One wheel of a servo's gear train has to turn round a fixed plastic post that holds its own pin. Heights are from the wheel's underside.
- The post is 6.23 mm across at 0 and narrows upward; with the pin's bush it ends at 2.5.
- A 12-tooth pinion, module 0.3, shift +0.35, drives the wheel from 8.4 mm away. Its teeth reach from -0.3 to 1.6.
- The wheel drives a coaxial pinion above the post. That has 12 teeth, module 0.3, shift +0.35, which run on as a stub, 3.7 across, from 2.55 to 4.9, with its shoulder at 4.9.
- From 1.85 up, another pinion, 5.9 across, turns on the driving pinion's axis.
- Stall torque is 0.11 N m at low speed; otherwise 1,222 rpm, greased.
- Build rate: 30,000 a year.

The teeth must sit low and the hub above the post, so the wheel becomes a bell with its teeth round the mouth. Its bore of 6.8 mm clears the post by 0.28 a side. The wall is 1.1 mm thick, and the outside of 9 mm stays about 1 mm from the neighbouring pinion.

The centres call for 44 teeth, with a shift of -0.35 to match the driver's. They are 1.5 mm wide and lie wholly within the driver's length. At stall they carry 0.11 / 0.0066, about 17 N.

A web 2.2 mm thick closes the top. It is broached to the pinion's tooth form and pressed on by 0.015 mm, and that depth keeps the pinion square.

I turn the bell from quenched and tempered 42CrMo4, then broach and hob it. The bar is strong enough as sold, so the thin bell needs no heat treatment that could distort its teeth.

The part in build123d (millimetres):

```python
"""Second wheel. A bell, with its teeth round the mouth.

The part is built up from its underside at Z = 0. WHEEL_2_Z and BELL_WEB_Z are heights in the servo, where that underside lies at 25.6.
"""

from math import acos, cos, degrees, pi, radians, sin, tan
from typing import NamedTuple
from build123d import *

DRAFT = 0.5


class Teeth(NamedTuple):
    count: int
    module: float
    shift: float
    backlash: float = 0.015  # taken off each tooth

    @property
    def pitch_r(self):
        return self.module * self.count / 2

    @property
    def base_r(self):
        return self.pitch_r * cos(radians(PRESSURE_ANGLE))

    @property
    def tip_r(self):
        return self.pitch_r + self.module * (1 + self.shift)

    @property
    def root_r(self):
        return self.pitch_r - self.module * (1.25 - self.shift)


PRESSURE_ANGLE = 20
WHEEL_2 = Teeth(44, 0.3, -0.35, 0.035)
PINION_2 = Teeth(12, 0.3, 0.35)
WHEEL_2_Z = (25.6, 27.1)
BELL_D, BELL_BORE, BELL_WEB_Z = 9, 6.8, (28.3, 30.5)  # the bell hangs over the post
STUB_TOOTH, STUB_CLEAR, STUB_PRESS = 1.1, 0.4, 0.015  # a stub's tooth height and root clearance in modules, and its press
EDGE, STUB_MOUTH = 0.15, 0.2  # lead-in of the small turned pieces, and by which a wheel's countersink is wider than the stub
UP = (Align.CENTER, Align.CENTER, Align.MIN)


def level(z):
    return Plane.XY.offset(z)


def span(heights):
    return heights[1] - heights[0]


def slope(height, angle=DRAFT):
    return height * tan(radians(angle))


def rod(d, z0, z1, places=((0, 0),), draft=0, mode=Mode.ADD):
    """Upright cylinders in the part being built, d across at z0 and narrowing toward z1 by the draft."""
    height = abs(z1 - z0)
    ends = (d / 2, d / 2 - slope(height, draft))[::1 if z1 > z0 else -1]
    with Locations(*[(x, y, min(z0, z1)) for x, y in places]):
        if draft:
            Cone(*ends, height, align=UP, mode=mode)
        else:
            Cylinder(d / 2, height, align=UP, mode=mode)


def polar(r, angle):
    return r * cos(radians(angle)), r * sin(radians(angle))


def half_tooth(teeth, r):
    """Half the angle that an involute tooth takes at radius r, in degrees."""
    alpha = radians(PRESSURE_ANGLE)
    at_r = acos(min(1, teeth.base_r / r))
    thickness = teeth.module * (pi / 2 + 2 * teeth.shift * tan(alpha)) - teeth.backlash
    return degrees(thickness / (2 * teeth.pitch_r) + tan(alpha) - alpha - tan(at_r) + at_r)


def flank(teeth, inner, outer):
    """Radius and half angle along a flank: straight up to the base circle, then involute."""
    radii = [inner] + [teeth.base_r + (outer - teeth.base_r) * k / 6 for k in range(7)]
    return [(r, half_tooth(teeth, r)) for r in radii]


def toothed(teeth, z, inner=None, outer=None):
    """The outline of a spur gear with a tooth on +X, or of what lies between two radii of its teeth."""
    inner, outer, pitch = inner or teeth.root_r, outer or teeth.tip_r, 360 / teeth.count
    side = flank(teeth, inner, outer)
    rise, fall = ([polar(r, way * half) for r, half in side] for way in (-1, 1))
    with BuildLine(mode=Mode.PRIVATE) as tooth:
        Spline(rise)
        ThreePointArc(rise[-1], (outer, 0), fall[-1])
        Spline(fall)
        ThreePointArc(fall[0], polar(inner, pitch / 2), polar(inner, pitch - side[0][1]))
    with BuildSketch(level(z)) as outline:
        make_face([edge.rotate(Axis.Z, k * pitch) for k in range(teeth.count) for edge in tooth.edges()])
    return outline.sketch


def stub_d(pinion):
    """A pinion's teeth run on, turned down to this diameter, as the spline that carries its wheel."""
    return round(2 * (pinion.root_r + STUB_TOOTH * pinion.module), 1)


def stub_hole(pinion):
    """The radii between which the wheel's bore is broached to the pinion's teeth."""
    return round(2 * (pinion.root_r + STUB_CLEAR * pinion.module), 1) / 2, (stub_d(pinion) - STUB_PRESS) / 2


def stub_mouth(pinion):
    """The countersink that leads the stub into its wheel."""
    return stub_d(pinion) + STUB_MOUTH


def cut_stub_bore(pinion, top):
    """The toothed bore and its countersink, in the wheel being built."""
    rod(stub_mouth(pinion), top, top - 1, draft=45, mode=Mode.SUBTRACT)
    extrude(toothed(pinion, 0, *stub_hole(pinion)), top, mode=Mode.SUBTRACT)


web, top = (z - WHEEL_2_Z[0] for z in BELL_WEB_Z)
with BuildPart() as gear:
    rod(BELL_D, 0, top)
    chamfer(gear.edges().sort_by(Axis.Z)[-1], 2 * EDGE)
    extrude(toothed(WHEEL_2, 0), span(WHEEL_2_Z))
    rod(BELL_BORE, 0, web, mode=Mode.SUBTRACT)
    cut_stub_bore(PINION_2, top)

result = gear.part
```
